This part closes the bottom of a mobility robot's chassis and ties its two side plates together. The plates are 12 mm thick, 192 mm apart inside, and 685 mm long at their lower edges.

Taking the plates' front end and the centre line as datum, each lower edge has M5 threads at 45, 195, 335, 495 and 625 mm, 102 mm off centre.

An 18 kg battery, 400 mm long and 188 mm wide, slides in from the front and rests on this part; allow 3 g for bumps. Behind it stand a safety relay, fixed with M4 screws at 520 mm, 57 mm each side of centre, and a braking resistor, fixed at 610 mm, 70 mm each side. One stop can put 3 kJ into the resistor. Expect road splash underneath. Quantity: two a year.

One flat sheet does all of this. I make it 685 × 216 mm, flush with the outer faces of the side plates, so that it ties them along their whole length and leaves the battery a smooth surface to slide on.

At 3 g the battery presses with 530 N. Spread over the battery's 188 mm width, between screw rows 204 mm apart, that is about 14.6 N m, shared by 400 mm of plate. At 4 mm thickness the stress is 14 MPa, low for 6061-T6. The thickness also gives the M4 threads more than five turns, so the relay and resistor need no nuts underneath.

Aluminium helps with the heat as well. The plate weighs about 1.6 kg, so 3 kJ warms it by some 2 °C once spread.

It is cut by laser, then drilled and tapped. Ten 5.5 mm holes take the edge screws from below, and the corners are rounded to 3 mm.

CAD program (CadQuery, mm):

```python
"""Floor. x = 0 lies 205 mm behind the side plates' front end, +x points to the rear, and z = 0 is the underside."""

import cadquery as cq

CLEAR = {3: 3.4, 4: 4.5, 5: 5.5, 6: 6.6, 8: 9, 10: 11}


def both(*sizes):
    return [s * size for size in sizes for s in (-1, 1)]


PLATE_IN, PLATE_T = 96, 12
PLATE_OUT = PLATE_IN + PLATE_T
FLOOR_T = 4
NOSE_X = -205
TAIL_X = 480
FLOOR_SCREWS_X = (-160, -10, 130, 290, 420)
PLATE_MID = PLATE_IN + PLATE_T / 2
SAFETY_RELAY, RESISTOR = (315, 0, 124, 99, 23), (405, 0, 150, 60, 36)
FLOOR_EDGE_HOLES = [(x, y) for x in FLOOR_SCREWS_X for y in both(PLATE_MID)]
FLOOR_TAPS = [(u[0], u[1] + y) for u in (SAFETY_RELAY, RESISTOR) for y in both(u[2] / 2 - 5)]

length = TAIL_X - NOSE_X

result = (
    cq.Workplane("XY")
    .center(NOSE_X + length / 2, 0)
    .rect(length, 2 * PLATE_OUT)
    .extrude(FLOOR_T)
    .edges("|Z")
    .fillet(3)
    .faces(">Z")
    .workplane(origin=(0, 0, 0))
    .pushPoints(FLOOR_EDGE_HOLES)
    .hole(CLEAR[5])
    .faces(">Z")
    .workplane(origin=(0, 0, 0))
    .pushPoints(FLOOR_TAPS)
    .hole(4)  # M4 threads, at their outer diameter
)
```
